- Holds the pivot of a swinging arm that carries one drive wheel of a floor cleaning robot.
- Datum: the top of the robot's 3 mm steel floor plate, on which the part stands. The pivot axis runs crosswise, 19 mm above it.
- The arm is 26 mm wide over its bush flanges, and its boss is 24 mm across. It reaches forward, its underside level with the bottom of the boss, and swings 8.6 degrees down and 6.4 up.
- The pin is a shoulder screw, 10 mm across and 30 long, with an M8 end and a lock nut. Its head is outboard.
- The wheel pushes and brakes with up to 171 N fore and aft, 38 mm outboard of the arm's middle. Under braking on the level the floor presses it up with about 370 N.
- Damp floors, mild cleaner.
- 1,000 a year.

The arm needs a cheek on each side, so I fold a U from 3 mm S235, which welds to the floor plate and is coated with it. The gap is 26.4 mm, which leaves the arm 0.4 of play, or 0.24 with a coat of 0.08 on each cheek.

The outer cheek has a 10.1 mm hole for the shoulder; the inner has 8.4, so the shoulder seats against it. Gap and outer cheek take 29.4 of the shoulder's 30 mm, and tightening the nut can't pinch the arm. The 10.1 mm hole must be plugged while the fork is coated: 0.08 on its wall would leave 9.94, and the shoulder wouldn't go in.

The wheel's offset loads one cheek more: 171/2 + 171 × 38/29.4 = 307 N. At 19 mm above the floor plate, on a cheek 30 wide, that is 307 × 19 / 450 = 13 MPa. The upright load, at most 370/2 + 370 × 38/29.4 = 663 N, adds 663/60 = 11 MPa. The boss clears the fork's base by 19 − 12 − 3 = 4 mm. With the arm right down, its underside comes closest at the base's front edge, 15 mm ahead of the axis, and clears it by 16 − 12/cos 8.6° − 15 × tan 8.6° = 1.6 mm.

The cheeks stand 32 high, more than the gap, so the brake needs a gooseneck punch.

CAD program (OpenSCAD, mm):

```openscad
// Pivot fork.

$fn = 96;

CLEAR_8 = 8.4;  // clearance hole
FLOOR_Z = 70;
PLATE_T = 3;
FLOOR_TOP = FLOOR_Z + PLATE_T;
PIVOT_Z = 92;
FORK_GAP = 26.4;

half = FORK_GAP / 2 + PLATE_T;
height = PIVOT_Z - FLOOR_TOP;
width = 30;
pivot_d = 10.1;
eps = 0.01;

// A U-shaped area, rounded at its two bottom corners.
module cup(half, bottom, top, r) {
    hull() {
        for (side = [-1, 1])
            translate([side * (half - r), bottom + r]) circle(r);
        translate([-half, top - 1]) square([2 * half, 1]);
    }
}

// The section of the bent sheet, with an inside radius of t.
module folded(t) {
    difference() {
        cup(half, 0, height + 14, 2 * t);
        cup(half - t, t, height + 14 + eps, t);
    }
}

// The fork seen from the side, with rounded top corners.
module outline(r = 10) {
    hull() {
        for (side = [-1, 1])
            translate([side * (width / 2 - r), height + 13 - r]) circle(r);
        translate([-width / 2, -1]) square([width, 1]);
    }
}

// A hole through the cheek that starts at x.
module hole(d, x) {
    translate([x - eps, 0, height])
        rotate([0, 90, 0])
            cylinder(d = d, h = PLATE_T + 2 * eps);
}

difference() {
    intersection() {
        rotate([90, 0, 0])
            linear_extrude(width + 2, center = true) folded(PLATE_T);
        rotate([90, 0, 90])
            linear_extrude(2 * half + 2, center = true) outline();
    }
    hole(pivot_d, half - PLATE_T);
    hole(CLEAR_8, -half);
}
```
